Hydraulic locks on a radial drill take their oil from a small tank behind the arm. Its lid closes the tank and carries the power unit. Datum: middle of the tank's rim, on its gasket; x along the tank, y away from the arm, in mm.

- Rim: 360 x 216, with M8 threads at ±168/±96. The arm's face stands at y -108.
- Motor, on top at -62/0: 16 kg, spigot 130 x 3.5, M10 bolts on a 165 circle at 45°.
- Pump, underneath on the same axis: M8 screws 76 to either side in x; its 32 hub rises 6 above its mounting face.
- Valve block, on top: M8 screws at 73 and 151 in x, -75 and 25 in y. Unions with 14 hexagons hang from it at 58/25 and 88/-25. Spilled oil returns at 58/82 and 88/82.

A G1/4 breather plug fills the tank. Chips and coolant fall on it. 120 a year.

Motor, pump and valve block all hang on this lid, so I treat it as a base plate that also shuts the tank. It is 12 mm S235, laser-cut, then drilled and tapped. That thickness gives the motor's M10 bolts 12 mm of thread, and no nuts are needed over the oil.

The plate is 360 x 215 mm. The missing millimetre is on the arm's side, so the edge stays clear of the arm's face.

A milled register, 130.1 mm across and 4 mm deep, centres the motor's 3.5 mm spigot and leaves 8 mm of plate beneath. The 40 mm opening in its middle clears the pump's 32 mm hub by 4 mm all round.

The unions measure 16.2 mm over their corners, so they pass through 17 mm holes. Two 9 mm holes let the spilled oil fall straight back into the tank. Four more take the lid's M8 screws, and a G1/4 thread takes the breather.

The motor's flange and the valve block are bedded on oil-resistant sealing compound, with more of it on their screws' threads. Laid dry, they would let coolant that stands on the lid creep under them, and down their screws, into the oil. The compound is kept clear of the holes for the spilled oil, and whoever takes the motor or the block off must clean the faces and threads and seal them afresh.

The model, in build123d:

```python
"""Tank lid."""

import math
from collections import namedtuple
from functools import cache
from build123d import *

def toward(start, length, angle):
    """The point that lies so far from start, at that angle."""
    return (start[0] + length * math.cos(math.radians(angle)), start[1] + length * math.sin(math.radians(angle)))


def circle_of(count, radius, start=0, centre=(0, 0)):
    return [toward(centre, radius, start + 360 * k / count) for k in range(count)]


def grid(us, vs):
    return [(u, v) for u in us for v in vs]


RUN = 0.05
G_1_4 = 13.16
CLEAR = {3: 3.4, 4: 4.5, 5: 5.5, 6: 6.6, 8: 9, 10: 11, 12: 13.5, 16: 17.5, 24: 26}
Motor = namedtuple("Motor", "flange circle spigot hole thick body cowl cowl_from length shaft shaft_length key_at key")
MOTOR_80 = Motor(200, 165, 130, 12, 12, 122, 158, 150, 240, 19, 40, 28, 18)  # IEC 80 B5
TANK_L = 360
TANK_W = 216
TANK_LID_T = 12
TANK_LID_SCREWS = grid((-168, 168), (-96, 96))
TANK_FILLER = (22, 84)
CLAMP_MOTOR, MANIFOLD, MANIFOLD_SCREWS = (-62, 0), (110, 0), grid((-37, 41), (-75, 25))
GALLERIES = {"P": (-52, 25, 34), "T": (-22, -25, 18)}  # x, y of its feed, height; the pump drives P to clamp and T to release
RELIEF_DRAIN_Y = 82
CUT = Mode.SUBTRACT
WAYS = {"+X": (1, 0, 0), "-X": (-1, 0, 0), "+Y": (0, 1, 0), "-Y": (0, -1, 0), "+Z": (0, 0, 1), "-Z": (0, 0, -1)}


@cache
def across(axis, at):
    """The sketch plane square to an axis. Its coordinates are y, z for X; x, z for Y; x, y for Z."""
    return {"X": Plane.YZ.offset(at), "Y": Plane.XZ.offset(-at), "Z": Plane.XY.offset(at)}[axis]


def moved(spots, by):
    return [(u + by[0], v + by[1]) for u, v in spots]


def outline(corners):
    """A polygon; a corner's third number is its radius."""
    with BuildSketch() as sketch:
        points = [c[:2] for c in corners]
        clockwise = sum((b[0] - a[0]) * (b[1] + a[1]) for a, b in zip(points, points[1:] + points[:1])) > 0
        Polygon(*(points[::-1] if clockwise else points), align=None)
        for radius in sorted({c[2] for c in corners if len(c) > 2 and c[2]}):
            fillet([at for at in sketch.vertices() if any(c[2:] == (radius,) and math.dist(c[:2], (at.X, at.Y)) < 0.001 for c in corners)], radius)
    return sketch.sketch


def rectangle(u0, u1, v0, v1, radius=0):
    return [(u0, v0, radius), (u1, v0, radius), (u1, v1, radius), (u0, v1, radius)]


def prism(section, axis, start, end, mode=Mode.ADD, at=((0, 0),)):
    """Extrudes an outline or a sketch along an axis, at each of the places."""
    sketch = outline(section) if isinstance(section, list) else section
    extrude([face for spot in at for face in (across(axis, start) * Pos(*spot) * sketch).faces()], end - start, dir=WAYS["+" + axis], mode=mode)


def block(x0, x1, y0, y1, z0, z1, mode=Mode.ADD, radius=0):
    prism(rectangle(x0, x1, y0, y1, radius), "Z", z0, z1, mode)


@cache
def disc(d):
    with BuildSketch() as sketch:
        Circle(d / 2)
    return sketch.face()


def boss(d, axis, start, end, at=((0, 0),), mode=Mode.ADD):
    prism(disc(d), axis, start, end, mode, at)


def holes(d, axis, start, end, at=((0, 0),)):
    boss(d, axis, start, end, at, CUT)


def turned(profile, mode=Mode.ADD, place=Location()):
    """Revolves a closed profile of (r, z) about the place's z."""
    revolve((place * (Plane.XZ * outline(profile))).faces(), Axis.Z.located(place), mode=mode)


def stepped(start, *steps, lead=0.5):
    """The profile of a shaft or bore from (diameter, end) steps, with a lead-in at both ends."""
    corners, z = [], start
    for d, end in steps:
        corners += [(d / 2, z), (d / 2, end)]
        z = end
    if lead:
        first, last = corners[0][0], corners[-1][0]
        corners = [(first - lead, start), (first, start + abs(lead)), *corners[1:-1], (last, z - abs(lead)), (last - lead, z)]
    return [(0, start), *corners, (0, z)]


def bored(start, *steps, place=Location(), lead=0.5):
    turned(stepped(start, *steps, lead=-lead), CUT, place)


# Motor and valve block are bedded on sealing compound, which also goes on their screws' threads: these holes lead to the oil.
with BuildPart() as lid:
    block(-TANK_L / 2, TANK_L / 2, 1 - TANK_W / 2, TANK_W / 2, 0, TANK_LID_T, radius=12)
    bored(0, (40, TANK_LID_T - 4), (MOTOR_80.spigot + 2 * RUN, TANK_LID_T), place=Pos(*CLAMP_MOTOR), lead=0)
    holes(10, "Z", 0, TANK_LID_T, circle_of(4, MOTOR_80.circle / 2, 45, CLAMP_MOTOR))
    holes(8, "Z", 0, TANK_LID_T, circle_of(2, 76, 0, CLAMP_MOTOR) + moved(MANIFOLD_SCREWS, MANIFOLD))
    holes(17, "Z", 0, TANK_LID_T, moved([(x, y) for x, y, _ in GALLERIES.values()], MANIFOLD))
    holes(9, "Z", 0, TANK_LID_T, moved([(x, RELIEF_DRAIN_Y) for x, _, _ in GALLERIES.values()], MANIFOLD))
    holes(G_1_4, "Z", 0, TANK_LID_T, [TANK_FILLER])
    holes(CLEAR[8], "Z", 0, TANK_LID_T, TANK_LID_SCREWS)

result = lid.part
```
